Needed: the piece at the end of a drone's arm that holds the motor above and houses its speed controller below. Six per aircraft, 1,200 a year.

The origin is where the motor's upright axis meets the arm tube's axis; x points outward.
- Tube: 30 mm outside, ending at x = -40, with a level 3.1 mm cross hole at x = -50.
- Motor: 70 mm across, with a turning bell; seat at z = 8, four M4 screws from below on a 35 mm circle, at 45 degrees to x. Its centre must stay open. Its leads come down at x = 24 with a plug of 21 x 8.2 mm, its corners rounded to 2 mm.
- Lid: closes the underside at z = -28, with M3 screws at x = -33 and 26, y = ±21. It carries the controller, 52 x 32 mm and 22 mm high with its socket.
- The controller's supply leads leave through the tube, with a plug of 15.6 x 8.2 mm on their far end.

Peak thrust is 89 N and peak torque 2.7 N m. The controller needs moving air.

One milled block of 6061-T6 joins tube, motor and controller, with no joint between collar and box to work loose. A casting tool would not pay at 1,200 a year.

The box is 71 x 50 x 36 mm, with walls of 2 to 4 mm and a 3 mm roof under the motor. The pocket leaves a boss in each corner for the lid's screws. The roof has a 14 mm centre hole and a 25 x 10 mm slot that passes the motor's plug. An 18 mm hole lets the supply plug out into the tube. Eight slots of 20 x 3 mm in each side let air through.

The collar is 35 mm outside and takes 22 mm of tube. A pin through its 3 mm cross hole sets the motor upright and keeps the mount on. A pinch screw in the lug takes out play. A slit alone would leave the jaws tied to the stiff box, so a second 1.2 mm cut across its end, from 9 mm under the axis down, frees them to close.

CAD program (CadQuery, mm):

```python
"""Motor mount. The origin is where the motor's axis meets the tube's."""

import cadquery as cq

CLEAR = {3: 3.4, 4: 4.5, 5: 5.5}
CORE = {3: 2.5, 4: 3.3, 5: 4.2, 6: 5, 8: 6.8}
LEAD_IN = 0.5
SLIP = 0.1
SLIT = 1.2
SPRING_PIN = (3, 0.6)
TUBE_D = 30
TUBE_SEAT = TUBE_D + SLIP
LUG_L, LUG_W, LUG_DROP, LUG_BLEND, PINCH_DROP = 12, 12, 26, 5.5, 22.5
SLIT_D = 63
SLIT_DROP = 20
MOUNT_X, MOUNT_W, MOUNT_Z, MOUNT_R, MOUNT_BOW = (-37, 30), 50, (-28, 8), 3, 4
MOUNT_WALL, MOUNT_ROOF, POCKET_R = 2, 3, 4.5
COLLAR_D, COLLAR_L, COLLAR_DEPTH, COLLAR_SLIT, COLLAR_PIN = 35, 25, 22, 17, 10
JAW_L, JAW_DROP = COLLAR_SLIT - 1, 9  # a cut across the slit's end frees the collar's jaws from the box, so that the pinch screw closes them on the tube
WIRE_HOLE, WIRE_HOLE_Z = 18, -4.5  # an XT60 plug passes
LID_SCREW_X = (-33, 26)
LID_SCREW_Y = 21
LID_BOSS = 8
LID_THREAD = 8
VENT, VENT_X, VENT_Z = (20, 3), (-15, 9), (-20, -14, -8, -2)
PHASE_X = 24
PHASE_SLOT = (25, 10)
SHAFT_HOLE = 14
MOTOR_PCD = 35


def socket(d, depth, lead=LEAD_IN):
    """The room of a bore with its lead-in: mouth on z = 0, floor at -depth."""
    return (
        cq.Workplane("XZ")
        .polyline([(0, 0), (0, -depth), (d / 2, -depth), (d / 2, -lead), (d / 2 + lead, 0)])
        .close()
        .revolve(360, (0, 0), (0, 1))
    )


def pinch_hole(near_side, far_side, m=3):
    """The room of a screw along Z: clear above z = 0, tapped below."""
    tapped = cq.Workplane("XY").circle(m / 2).extrude(-far_side)
    return cq.Workplane("XY").circle(CLEAR[m] / 2).extrude(near_side).union(tapped)


LID_HOLES = [(x, s * LID_SCREW_Y) for x in LID_SCREW_X for s in (1, -1)]


def collar(d, length):
    """A sleeve with the pinch lug under it."""
    lug = cq.Workplane("YZ").center(0, -LUG_DROP / 2).rect(LUG_W, LUG_DROP).extrude(length)
    root = -((d**2 - LUG_W**2) ** 0.5) / 2
    return (
        cq.Workplane("YZ")
        .circle(d / 2)
        .extrude(length)
        .union(lug)
        .edges("|X")
        .edges(cq.selectors.BoxSelector((0, -LUG_W, root - 1), (length, LUG_W, root + 1)))
        .fillet(LUG_BLEND)
        .edges("|X and <Z")
        .fillet(1.5)
    )


def mount_body():
    (x0, x1), y = MOUNT_X, MOUNT_W / 2
    return (
        cq.Workplane("XY", origin=(0, 0, MOUNT_Z[0]))
        .moveTo(x1, -y)
        .threePointArc((x1 + MOUNT_BOW, 0), (x1, y))
        .lineTo(x0, y)
        .lineTo(x0, -y)
        .close()
        .extrude(MOUNT_Z[1] - MOUNT_Z[0])
        .edges("|Z")
        .fillet(MOUNT_R)
    )


def mount_pocket():
    """The controller's room; it leaves a boss in each corner for the lid's screws."""
    x0, x1 = LID_SCREW_X[0] + LID_BOSS / 2, LID_SCREW_X[1] - LID_BOSS / 2
    height = MOUNT_Z[1] - MOUNT_Z[0] - MOUNT_ROOF
    across = (
        cq.Workplane("XY", origin=(x0, 0, MOUNT_Z[0]))
        .box(x1 - x0, MOUNT_W - 2 * MOUNT_WALL, height, centered=(False, True, False))
        .edges("|Z")
        .fillet(POCKET_R)
    )
    along = (
        cq.Workplane("XY", origin=(MOUNT_X[0] + MOUNT_WALL, 0, MOUNT_Z[0]))
        .box(MOUNT_X[1] - MOUNT_X[0] - MOUNT_WALL, 2 * LID_SCREW_Y - LID_BOSS, height, centered=(False, True, False))
        .edges("|Z")
        .fillet(POCKET_R)
    )
    return across.union(along)


mouth = MOUNT_X[0] - COLLAR_L

tube_seat = socket(TUBE_SEAT, COLLAR_DEPTH).rotate((0, 0, 0), (0, 1, 0), -90).translate((mouth, 0, 0))
wire_hole = cq.Workplane("YZ").center(0, WIRE_HOLE_Z).circle(WIRE_HOLE / 2).extrude(mouth)
slit = (
    cq.Workplane("XZ")
    .center(mouth + COLLAR_SLIT - SLIT_D / 2, -SLIT_DROP)
    .circle(SLIT_D / 2)
    .extrude(SLIT / 2, both=True)
)
jaw_cut = cq.Workplane("XY", origin=(mouth + JAW_L, 0, -JAW_DROP - LUG_DROP)).box(
    SLIT, COLLAR_D, LUG_DROP, centered=(False, True, False)
)
pinch = pinch_hole(LUG_W, LUG_W).rotate((0, 0, 0), (1, 0, 0), 90).translate((mouth + LUG_L / 2, 0, -PINCH_DROP))
pin_hole = (
    cq.Workplane("XZ")
    .center(mouth + COLLAR_DEPTH - COLLAR_PIN, 0)
    .circle(SPRING_PIN[0] / 2)
    .extrude(MOUNT_W, both=True)
)
vents = (
    cq.Workplane("XZ")
    .pushPoints([(x, z) for x in VENT_X for z in VENT_Z])
    .slot2D(*VENT)
    .extrude(MOUNT_W, both=True)
)

roof = cq.Workplane("XY", origin=(0, 0, MOUNT_Z[1]))
shaft_hole = roof.circle(SHAFT_HOLE / 2).extrude(-MOUNT_ROOF)
motor_holes = (
    cq.Workplane("XY", origin=(0, 0, MOUNT_Z[1]))
    .polarArray(MOTOR_PCD / 2, 45, 360, 4)
    .circle(CLEAR[4] / 2)
    .extrude(-MOUNT_ROOF)
)
phase_slot = (
    cq.Workplane("XY", origin=(PHASE_X, 0, MOUNT_Z[1]))
    .slot2D(*PHASE_SLOT, angle=90)
    .extrude(-MOUNT_ROOF)
)

lid_threads = (
    cq.Workplane("XY", origin=(0, 0, MOUNT_Z[0]))
    .pushPoints(LID_HOLES)
    .circle(3 / 2)
    .extrude(LID_THREAD)
)
lid_cores = (
    cq.Workplane("XY", origin=(0, 0, MOUNT_Z[0]))
    .pushPoints(LID_HOLES)
    .circle(CORE[3] / 2)
    .extrude(LID_THREAD + 2)
)

result = (
    mount_body()
    .union(collar(COLLAR_D, COLLAR_L).translate((mouth, 0, 0)))
    .cut(mount_pocket())
    .cut(tube_seat)
    .cut(wire_hole)
    .cut(slit)
    .cut(jaw_cut)
    .cut(pinch)
    .cut(pin_hole)
    .cut(vents)
    .cut(shaft_hole)
    .cut(motor_holes)
    .cut(phase_slot)
    .cut(lid_threads)
    .cut(lid_cores)
)
```
